This 532 mm long body of a ball-screw slider stands on edge as a clean-room robot's cross arm; 500 are needed yearly. Take x from its free end, y from its middle, z from its underside. A bracket holds the underside from x 256 to 512, with M6 screws at x 270, 370, 470, y ±35, and 6 mm pins at (420, −35) and (320, 35). The arm carries 5.5 kg at x 114. Two hardened rails, 9 × 5.5 mm, lie full length at z 22.5, faces 58 mm apart. End blocks stand at z 6, on M4 screws at x 7, 24, 418, 442 and 4 mm pins at x 430, all y ±23. Side covers take M3 screws at x 17, 266, 515, z 31; end covers at y ±33, z 10 and y ±38, z 30. Suction (Rp 1/4) enters at x 221, z 10; an M3 earth lug for the 200 V motor's supply sits at (492, −36.5, 36), its pad and thread masked when the base is anodised.

The load hangs 142 mm beyond the bracket, which makes 54 N × 0.142 m = 7.7 N·m. Standing on edge, the section meets it with its full 88 mm width.

All the long features are constant, so the base is a U-shaped 6063 extrusion. It is milled where position counts: underside, floor, and the ledge and land of each rail. A lip is swaged over the bevel of each rail, so no screws interrupt the raceways. Reliefs of 0.3 mm beside the lands keep the rails off unmilled metal.

The floor is 6 mm thick, and the M4 threads go right through it. The M6 pattern continues to ten holes at 100 mm pitch. Each side has a suction port on a milled flat, so the hose can leave on either; the other port is plugged. Its thread passes 1.1 mm under the rail's relief. T-slots for M4 nuts run along both sides, 1 mm from the M6 threads.

CAD program (CadQuery, mm):

```python
"""Y base."""

import cadquery as cq

SIDES = (-1, 1)
PITCH = {3: 0.5, 4: 0.7, 6: 1}
LEAD_IN = 0.4
PIN_PRESS = 0.02  # each dowel is pressed into one undersize hole; the other is H7
HALF = 44
SEAM_Z = 25.5
LIP_Z = 36
COVER_WALL = 2.5
T_SLOT_Z, T_MOUTH, T_CAVITY, T_LIP, T_DEPTH = 10.5, 4.3, 7.3, 1.5, 5  # T-slot for M4 nuts, ISO 4032
SIDE_SCREW_Z, SIDE_SCREW_END = 31, 17
END_SCREWS = [(side * y, z) for side in SIDES for y, z in ((33, 10), (38, 30))]
PORT_D, PORT_PITCH, PORT_FLAT = 13.16, 1.337, (44, 21)  # Rp 1/4, for taper threads with sealing tape
PORT_Z = 10  # the thread stays clear of the rail's ledge, and the hose fitting's 17 mm hexagon above the underside
FLOOR = 6
CHANNEL = 29
FLOOR_PAD, GUTTER = 26.5, 0.5  # half the milled floor, and the gutter on each side of it
MOUNT_Y, MOUNT_PITCH, MOUNT_FIRST = 35, 100, 62  # two rows of M6 under the base
TRACK_Z = 22.5
RAIL_H = 9
RAIL_T = 5.5
RAIL_BEVEL = 1
RAIL_LAND, RAIL_RELIEF, LIP_RIB = 5.6, 0.3, 1.1  # the milled land behind each base rail, the relief round it, and the rib that is swaged over the rail
SEAL_Z = 31
HOUSING_X = -120
HOLD_Y = 23
HOUSING_HOLDS = (6, 30)
HOUSING_PIN_X = 18
SUPPORT_HOLDS = (7, 24)
BASE_EARTH = (-40, -36.5, LIP_Z)
LENGTH, MIDDLE_SCREW, PORT_X = 532, 266, 221


def about(middle, size):
    return (middle - size / 2, middle + size / 2)


def symmetric(half):
    """A whole outline from its right half."""
    return half + [(-x, *rest) for x, *rest in reversed(half)]


def base_outline():
    """Corners (y, z) or (y, z, radius)."""
    rail, mouth, cavity = about(TRACK_Z, RAIL_H), about(T_SLOT_Z, T_MOUTH), about(T_SLOT_Z, T_CAVITY)
    land, back, relief = about(TRACK_Z, RAIL_LAND), CHANNEL + RAIL_T, CHANNEL + RAIL_T + RAIL_RELIEF
    roof, lip, ledge_end = rail[1] + RAIL_RELIEF, RAIL_BEVEL + RAIL_RELIEF, CHANNEL + RAIL_T - 1.2
    return symmetric([
        (HALF - 1, 0), (HALF, 1), (HALF, mouth[0]), (HALF - T_LIP, mouth[0]), (HALF - T_LIP, cavity[0]), (HALF - T_DEPTH, cavity[0], 0.5),
        (HALF - T_DEPTH, cavity[1], 0.5), (HALF - T_LIP, cavity[1]), (HALF - T_LIP, mouth[1]), (HALF, mouth[1]),
        (HALF, SEAM_Z - 0.6), (HALF - 0.6, SEAM_Z), (HALF - COVER_WALL, SEAM_Z), (HALF - COVER_WALL, LIP_Z, 0.5), (CHANNEL, LIP_Z, 0.5),
        (CHANNEL, SEAL_Z + 1.6), (CHANNEL + 2.6, SEAL_Z - 0.4, 0.8), (CHANNEL, roof + LIP_RIB),  # groove for the swaging roller and the lip seal
        (CHANNEL, roof - lip), (CHANNEL + lip, roof),
        (relief, roof), (relief, land[1]), (back, land[1]), (back, land[0]), (relief, land[0]), (relief, rail[0] - RAIL_RELIEF),
        (ledge_end, rail[0] - RAIL_RELIEF), (ledge_end, rail[0]), (CHANNEL, rail[0]),
        (CHANNEL, FLOOR - GUTTER, 0.5), (FLOOR_PAD, FLOOR - GUTTER), (FLOOR_PAD, FLOOR)])


def on(part, origin, x_dir, normal, points):
    """Points on a workplane of the part."""
    plane = cq.Workplane(cq.Plane(origin, x_dir, normal))
    return part.copyWorkplane(plane).pushPoints(points)


def tap(places, d, depth, pitch=None):
    """Threaded holes, each with its deeper tap drill."""
    pitch = pitch or PITCH[d]
    return places.cboreHole(round((d - pitch) * 20) / 20, d, depth, depth + 2.5 * pitch)


def ream(places, d, depth):
    """Dowel holes with a lead-in."""
    return places.cskHole(d, d + 2 * LEAD_IN, 90, depth)


# extrusion
corners = base_outline()
base = cq.Workplane("YZ").polyline([c[:2] for c in corners]).close().extrude(LENGTH)
for y, z, *r in corners:
    if r:
        base = base.edges(cq.selectors.NearestToPointSelector((LENGTH / 2, y, z))).fillet(r[0])

# port flats
flat_bottom = -7
flat = (
    cq.Workplane("XY")
    .box(PORT_FLAT[0], T_DEPTH, PORT_FLAT[1] - flat_bottom)
    .edges("|Y")
    .fillet(6)
)
for side in SIDES:
    base = base.cut(flat.translate((PORT_X, side * (HALF - T_DEPTH / 2), (PORT_FLAT[1] + flat_bottom) / 2)))

# holes in the underside, as (y, x)
housing = LENGTH + HOUSING_X
mount_rows = [LENGTH - x for x in range(MOUNT_FIRST, LENGTH - 40, MOUNT_PITCH)]
holds = [*SUPPORT_HOLDS, *(housing + x for x in HOUSING_HOLDS)]
underside = ((0, 0, 0), (0, 1, 0), (0, 0, -1))

mounting = [(side * MOUNT_Y, x) for side in SIDES for x in mount_rows]
base = tap(on(base, *underside, mounting), 6, 11)

mount_pins = [(side * MOUNT_Y, mount_rows[k] - MOUNT_PITCH / 2) for k, side in enumerate(SIDES)]
base = ream(on(base, *underside, mount_pins), 6, 9)

end_blocks = [(side * HOLD_Y, x) for x in holds for side in SIDES]
base = tap(on(base, *underside, end_blocks), 4, FLOOR + 1.5)

housing_pins = [(side * HOLD_Y, housing + HOUSING_PIN_X) for side in SIDES]
base = ream(on(base, *underside, housing_pins), 4 - PIN_PRESS, FLOOR + 1)

# earth
earth = (LENGTH + BASE_EARTH[0], *BASE_EARTH[1:])
base = tap(on(base, earth, (1, 0, 0), (0, 0, 1), [(0, 0)]), 3, 6.2)

# side covers and suction ports
side_screws = (SIDE_SCREW_END, MIDDLE_SCREW, LENGTH - SIDE_SCREW_END)
for side in SIDES:
    cover = (0, side * (HALF - COVER_WALL), SIDE_SCREW_Z)
    base = tap(on(base, cover, (1, 0, 0), (0, side, 0), [(x, 0) for x in side_screws]), 3, 6.5)
    port = (PORT_X, side * (HALF - T_DEPTH), PORT_Z)
    base = tap(on(base, port, (1, 0, 0), (0, side, 0), [(0, 0)]), PORT_D, 13, PORT_PITCH)

# end covers
for x, out in ((0, -1), (LENGTH, 1)):
    base = tap(on(base, (x, 0, 0), (0, out, 0), (out, 0, 0), END_SCREWS), 3, 9)

result = base
```
